- Fixed axle for the two large wheels of a heavy smoker cart; the wheels turn on it and it doesn't turn.
- Two upright hanger plates, 6 mm thick, hold it. Their outer faces are 588 mm apart.
- Outside each hanger come a 4 mm thrust washer and a wheel hub 120 mm long, bored to run greased on the axle. Each hub needs 2 mm of end play.
- The wheel's rim is centred 91 mm outside the hanger's outer face and carries 2,000 N standing still. Allow double for bumps.
- Wheels must come off with a spanner.
- Paving, gravel and rain.
- 300 a year.

Bending at the hanger sets the diameter. The moment is 2,000 N x 91 mm = 182 Nm. A 30 mm bar has a section modulus of 2,651 mm³, so it sees 69 MPa standing and 137 on a bump, against a yield of 225 for S235 of this thickness. A 25 mm bar would reach 237 on the bump.

Bright drawn 30 mm bar is smooth and close enough to size to run as bought in hubs bored to 30.5 mm, so nothing is turned. The running surfaces are masked when the rest is painted.

Length follows from the stack of parts: 588 + 2 x (4 + 120 + 2) = 840 mm. Each end is tapped M16, 34 mm deep, for a bolt and a large washer. The washer seats on the end of the bar, not on the hub, so the bolt can be fully tightened and the 2 mm of play remains. The bar is welded into its hangers.

CAD program (CadQuery, mm):

```python
"""Axle."""

from math import radians, tan
import cadquery as cq

TAP_DRILL, TAP_ROOM = {6: 5, 8: 6.8, 16: 14}, 5
CART_Y = 297
LEG_WALL = 3
HUB_L = 120
HUB_PLAY = 2
AXLE_D, AXLE_TAP, AXLE_TAP_L = 30, 16, 34  # bright drawn bar, h11
THRUST_WASHER = (56, 31, 4)
HUB_Y = CART_Y - LEG_WALL + THRUST_WASHER[2]
AXLE_L = 2 * (HUB_Y + HUB_L + HUB_PLAY)


def tapped_hole(d, depth):
    """A blind thread down from z = 0, with the drilled hole and its point beneath."""
    core, drilled = TAP_DRILL[d] / 2, depth + TAP_ROOM
    return (
        cq.Workplane("XZ")
        .polyline([(0, 0), (0, -drilled - core * tan(radians(31))), (core, -drilled), (core, -depth), (d / 2, -depth), (d / 2, 0)])
        .close()
        .revolve(360, (0, 0), (0, 1))
    )


d = AXLE_D
length = AXLE_L
tap = AXLE_TAP
depth = AXLE_TAP_L

hole = tapped_hole(tap, depth)
rod = (
    cq.Workplane("XY")
    .circle(d / 2)
    .extrude(length)
    .cut(hole.rotate((0, 0, 0), (1, 0, 0), 180))
    .cut(hole.translate((0, 0, length)))
)

result = rod
```
